- Needed: 500,000 a year of the piece that closes a toy quadcopter's tail from below, under its sliding battery.
- Datum: x from the centre plane, y toward the tail, z up from the body's lower rim. Sizes in mm. Opening: y 14 to 58.4. Ground: z -16.5.
- Battery: slides along y with its underside at z 1.0. Its latch is 14.8 wide. The barb's holding face, at y 51.4, reaches down to z -2.65. The grip hangs to z -6.2 from y 53.4 back.
- Rear arms: pivots at (±21.5, 43.5), root undersides at z -4.3, bores about 4.5. Upper half pivots end at z -2.3 and take 1.4 x 6 screws from below.
- The arms open by 125° and need a stop at their elbows, near x ±16, y 47 to 54.
- The cover ahead has a screw tab at (0, 17.3), top at z -4.4.
- WiFi aerial: a 0.6 wire that comes in through the front wall at x 2 to 3, z -1.3, and runs back under the battery to y 39.
- The tail must stand on the ground here. The battery needs cooling air.
- Worst load: a 1 m drop of 107 g.

One piece has to guide the battery, catch its latch, carry two hinges and stand on the floor. That suits an ABS moulding with walls of about 1.15 mm, open upward and free of side holes.

Two rails at x ±10.7 carry the pack, so it slides on narrow edges and air passes beneath. Six slots, each 2 mm wide, open the floor between them. A 1.04 mm cross wall, front face at y 51.5, stops the barb. Behind it the floor is open.

The floor steps up toward the sides, where lugs carry the lower half pivots and the counterbores for their screws. Low blocks on a thickened floor meet the elbows of the open arms.

Two feet at x ±11.4 reach the ground. They are long in y and taper downward, so they are stiffest at the root and leave the mould freely. A raised pocket at the front takes the neighbour's tab and its screw.

CAD program (CadQuery, mm):

```python
"""Tail floor. Closes the tail from below, with louvres, two feet and the lugs under the rear arms.
Here z counts from the ground, 16.5 below the body's lower rim."""

import math
import cadquery as cq

WALL = 1.0
DRAFT = 1.0
PIN_DRAFT = 0.6
SHUT_OFF = 3.0  # draft where steel shuts on steel
LEAD_IN = 0.3
CORNER_R = WALL / 2  # inside corners of the mouldings
SCREW_PILOT, SCREW_CLEAR, SCREW_WELL = 1.15, 1.7, 3
BOSS_D = 3.2
LOUVRE_Z = 9.5
LUG_Z = 10.65
TAIL_FLOOR_Z = 11.8
KEEL_Z = 16.5
KEEL_SIDE, BELLY_END, TAIL_Y = 15.6, 14, 58.4
REAR_X, REAR_Y, REAR_Z = 21.5, 43.5, 8.5
REAR_OFFSET, REAR_HEADING, REAR_SWING, REAR_BUMP = 5.5, -90.5, 125, 5.45
ARM_HALF = 5.2
TONGUE_Z0 = 3.7
TONGUE_Z1 = 11.7
SLEEVE_D = 6.7
PIVOT_D = 4.5
PIVOT_SPLIT = 5.7
HINGE_SEAT = 3.5
REAR_STOP = [(10.6, 46.5), (14.6, 46.5), (15.75, 48.5), (15.7, 50.4), (16.1, 52.2), (16.8, 53.6), (15.8, 55), (10.6, 55)]  # on the flank of the open elbow
BUMP_D = 2.7
PACK_Z0 = KEEL_Z + WALL
LATCH_HALF = 7.4
CATCH_Y = 52.6
CATCH_TOP = 14.5
TAB_SCREW_Y = 17.3
TAB_Z = 12.1
LOUVRES, LOUVRE_PITCH, LOUVRE_W, FOOT_X = 6, 3.1, 2, 11.4
TAIL_WALL, TROUGH_Z, RUNNER_X = TAIL_FLOOR_Z - LUG_Z, LOUVRE_Z + 1.2, 10.7


def slope(degrees):
    return math.tan(math.radians(degrees))


def whole(half):
    """A symmetric plan from its left half."""
    return [*half, *((-x, y, r) for x, y, r in reversed(half))]


def oblong(x0, x1, y0, y1, r=0):
    return [(x0, y0, r), (x1, y0, r), (x1, y1, r), (x0, y1, r)]


def roomy(corners):
    """A plan whose round corners are large enough to leave a radius inside the wall."""
    return [(x, y, r and max(r, 2 * WALL)) for x, y, r in corners]


def outline_edges(corners, z=0, inset=0):
    """Lines and arcs round corners (x, y, radius), moved in by inset."""
    points = [cq.Vector(c[0], c[1], z) for c in corners]
    if sum(a.cross(b).z for a, b in zip(points, points[1:] + points[:1])) < 0:
        return outline_edges(corners[::-1], z, inset)
    turns = []
    for k, (point, corner) in enumerate(zip(points, corners)):
        come = (point - points[k - 1]).normalized()
        go = (points[(k + 1) % len(points)] - point).normalized()
        half = math.atan2(come.cross(go).z, come.dot(go)) / 2
        inward = cq.Vector(0, 0, 1).cross(come + go).normalized()
        tip = point + inward * (inset / math.cos(half))
        radius = max(corner[2] - math.copysign(1, half) * inset, 0.2) if corner[2:] and corner[2] else 0
        run = radius * abs(math.tan(half))
        middle = tip + inward * math.copysign(radius / math.cos(half) - radius, half)
        turns.append((tip - come * run, middle, tip + go * run))
    edges = []
    for (start, middle, end), following in zip(turns, turns[1:] + turns[:1]):
        if (end - start).Length > 1e-6:
            edges.append(cq.Edge.makeThreePointArc(start, middle, end))
        if (following[0] - end).Length > 1e-6:
            edges.append(cq.Edge.makeLine(end, following[0]))
    return edges


def pad(corners, z0, z1, draft=DRAFT, inset=0):
    """An outline extruded from z0 to z1, narrowing by its draft on the way."""
    wire = cq.Wire.assembleEdges(outline_edges(corners, 0, inset))
    solid = cq.Workplane("XY").add(wire).toPending().extrude(abs(z1 - z0), taper=draft)
    return (solid if z1 > z0 else solid.mirror("XY")).translate((0, 0, z0))


def boss(d, z0, z1, draft=PIN_DRAFT):
    """A round boss or core pin of diameter d at z0, narrowing by its draft toward z1."""
    height = abs(z1 - z0)
    up = cq.Vector(0, 0, math.copysign(1, z1 - z0))
    return cq.Workplane(obj=cq.Solid.makeCone(d / 2, d / 2 - height * slope(draft), height, cq.Vector(0, 0, z0), up))


def blend(low, z0, high, z1):
    """A straight loft through two outlines with the same number of corners and parallel sides."""
    rings = [outline_edges(low, z0), outline_edges(high, z1)]
    faces = [cq.Face.makeFromWires(cq.Wire.assembleEdges(ring)) for ring in rings]
    for a, b in zip(*rings):
        if a.geomType() == "LINE":
            side_wire = cq.Wire.makePolygon([a.startPoint(), a.endPoint(), b.endPoint(), b.startPoint()], close=True)
            faces.append(cq.Face.makeFromWires(side_wire))
        else:
            faces.append(cq.Face.makeRuledSurface(a, b))
    return cq.Workplane(obj=cq.Solid.makeSolid(cq.Shell.makeShell(faces)))


def inside_corners(part, *levels):
    """The edges at which two faces meet in a sharp inside corner, and which lie on one of the levels or start from it."""
    solid = part.solids().val()

    def is_inside_corner(edge):
        if not any(abs(end.Z - level) < 0.01 for end in edge.Vertices() for level in levels):
            return False
        middle = edge.positionAt(0.5)
        normals = [face.normalAt(middle) for face in edge.ancestors(solid, "Face").Faces()]
        a, b = normals[0], normals[-1]
        # beside an inside corner, this way leads into the material
        return a.cross(b).Length > 0.5 and solid.isInside(middle + (a - b) * 0.01)

    return part.edges().filter(is_inside_corner)


def screw_well(face, seat, through=2.3):
    """A counterbore from below up to the seat of a screw's head, and the hole for its shank."""
    well = boss(SCREW_WELL + 2 * (seat - face + 1) * slope(PIN_DRAFT), face - 1, seat)
    return well.union(boss(SCREW_CLEAR + 0.05, seat - 0.5, seat + through))


def pilot(mouth, bottom):
    """The cored hole in which a screw cuts its thread."""
    return boss(SCREW_PILOT, mouth - math.copysign(0.1, bottom - mouth), bottom)


def at_hinge(side, along, across, swung=False):
    """A point of the body's plan, given from a hinge along the arm and inboard; swung: with the arm open."""
    angle = math.radians(REAR_HEADING + REAR_SWING * swung)
    x = along * math.cos(angle) + across * math.sin(angle)
    y = along * math.sin(angle) - across * math.cos(angle)
    return side * (REAR_X + x), REAR_Y + y


def window_plan(side):
    """The opening that an arm swings in, from its folded stop to its open one."""
    half = ARM_HALF - TONGUE_Z1 * slope(DRAFT)
    inner, outer = half - REAR_OFFSET, -half - REAR_OFFSET
    folded = [(0, inner), (4.5, inner + 4), (8.7, inner + 2), (10.2, inner), (22, inner), (12, -24)]
    return [*(at_hinge(side, *corner) for corner in folded), at_hinge(side, 22, outer, True), at_hinge(side, 1, outer, True)]


TAIL_PLAN = whole([(KEEL_SIDE, BELLY_END + 0.1, 0.6), (KEEL_SIDE, 24, 3), (22.7, 34, 3), (22.7, 44.5, 3), (15.1, TAIL_Y, 1.3)])

floor, stop_top = TAIL_FLOOR_Z, TAIL_FLOOR_Z + 1.8

tail = pad(TAIL_PLAN, KEEL_Z, LUG_Z, 2)
tail = tail.union(
    blend(oblong(-11.8, 11.8, BELLY_END + 0.6, CATCH_Y + 1), LOUVRE_Z, oblong(-14.6, 14.6, BELLY_END + 0.4, CATCH_Y + 3), LUG_Z + 0.1)
)
tail = tail.cut(pad(roomy(TAIL_PLAN), KEEL_Z + 1, floor, 2, TAIL_WALL - slope(2)))

# Between the rails the floor lies lower, from the front wall to the catch.
half, end = RUNNER_X + TAIL_WALL, CATCH_Y + TAIL_WALL / 2
tail = tail.cut(pad(oblong(-half, half, BELLY_END + 0.1, end), KEEL_Z + 1, TROUGH_Z, 2, TAIL_WALL - slope(2)))

# the rails that the pack slides on
rail = pad(oblong(-0.6, 0.6, BELLY_END + 1, TAIL_Y - 0.5), TROUGH_Z - 0.3, PACK_Z0, PIN_DRAFT)
for x in (RUNNER_X, -RUNNER_X):
    tail = tail.union(rail.translate((x, 0, 0)))

# the catch, and the walls of the latch's way
tail = tail.union(pad(oblong(-RUNNER_X, RUNNER_X, CATCH_Y - 1.1, CATCH_Y), TROUGH_Z - 0.3, CATCH_TOP, PIN_DRAFT))
tail = tail.union(pad(oblong(-LATCH_HALF - 1.6, LATCH_HALF + 1.6, CATCH_Y - 0.5, TAIL_Y - 0.5), floor - 0.3, CATCH_TOP, PIN_DRAFT))
tail = tail.union(pad(oblong(-3.7, 3.7, BELLY_END + 0.6, TAB_SCREW_Y + 3.7, 0.5), TROUGH_Z - 0.3, TAB_Z + WALL))
tail = inside_corners(tail, floor, TROUGH_Z).fillet(CORNER_R)

window_z = KEEL_Z + 1
window_depth = window_z - floor
split, shoulder = REAR_Z + PIVOT_SPLIT, REAR_Z + TONGUE_Z0 - 0.05
for side in (1, -1):
    hinge = (side * REAR_X, REAR_Y, 0)
    tail = tail.union(pad([(side * x, y, r) for x, y, r in ((20, 33.2, 0), (28.4, 40, 3), (28.4, 46.5, 3), (18, 52.8, 0))], floor, LUG_Z, SHUT_OFF))

    # The arm's opening ends 0.42 wider than its plan all round.
    tail = tail.cut(pad(window_plan(side), window_z, floor, SHUT_OFF, -(window_depth + 8) * slope(SHUT_OFF)))
    sweep_d = 2 * REAR_BUMP + BUMP_D + 0.3 + 2 * window_depth * slope(SHUT_OFF)
    tail = tail.cut(boss(sweep_d, window_z, floor, SHUT_OFF).translate(hinge))

    # The lower half of an arm's pivot, bored for its screw.
    pivot = boss(PIVOT_D - 2 * (TONGUE_Z1 - TONGUE_Z0) * slope(PIN_DRAFT), shoulder, split).edges(">Z").chamfer(LEAD_IN)
    tail = tail.union(boss(SLEEVE_D - 0.3, LUG_Z + 0.5, shoulder).translate(hinge))
    tail = tail.union(pivot.translate(hinge))
    tail = tail.cut(screw_well(LUG_Z, REAR_Z + HINGE_SEAT).translate(hinge))

foot = blend(oblong(-0.9, 0.9, 50.5, 56, 0.5), 0, oblong(-1.2, 1.2, 44, 57.6, 0.5), LUG_Z + 0.2)
for x in (FOOT_X, -FOOT_X):
    tail = tail.union(foot.translate((x, 0, 0)))

for side in (1, -1):  # the stops of the open rear arms, on a thickened floor
    tail = tail.union(pad([(side * x, y) for x, y in REAR_STOP], floor - 0.3, stop_top, PIN_DRAFT))
    tail = tail.union(
        pad([(side * x, y) for x, y in ((13, 43), (19.3, 44), (23, 46.2), (22.6, 48.5), (17, 53), (13, 53))], floor - 0.3, floor + 0.22)
    )
tail = tail.edges("|Y").filter(lambda e: abs(e.Center().z - stop_top) < 0.01).fillet(CORNER_R)

# The way for the pack's latch, and the louvres.
tail = tail.cut(pad(oblong(-LATCH_HALF - 0.5, LATCH_HALF + 0.5, CATCH_Y, 62), LOUVRE_Z - 1, CATCH_TOP, PIN_DRAFT, -0.08))
for k in range(LOUVRES):
    x, short = (k - (LOUVRES - 1) / 2) * LOUVRE_PITCH, 4 * (k in (0, LOUVRES - 1))
    tail = tail.cut(pad(oblong(x - LOUVRE_W / 2, x + LOUVRE_W / 2, 22 + short / 2, 50 - short), LOUVRE_Z - 0.1, TROUGH_Z, SHUT_OFF))

tail = tail.union(boss(BOSS_D, TAB_Z + 0.5, KEEL_Z + 0.5).translate((0, TAB_SCREW_Y, 0)))
tail = tail.cut(pilot(TAB_Z, KEEL_Z - 0.3).translate((0, TAB_SCREW_Y, 0)))
tail = tail.cut(pad(oblong(-2.6, 2.6, BELLY_END - 4, TAB_SCREW_Y + 2.6, 2.5), LOUVRE_Z - 1, TAB_Z, DRAFT, -0.05))

# The way for the pack's latch above its catch, and one for the WiFi aerial.
tail = tail.cut(pad(oblong(-LATCH_HALF - 0.8, LATCH_HALF + 0.8, CATCH_Y - 2, TAIL_Y + 4), PACK_Z0 + 1, CATCH_TOP, SHUT_OFF))
tail = tail.cut(pad(oblong(0.8, 4.5, BELLY_END - 1, BELLY_END + 1.8), KEEL_Z + 1, TAB_Z + WALL, SHUT_OFF))

result = tail
```
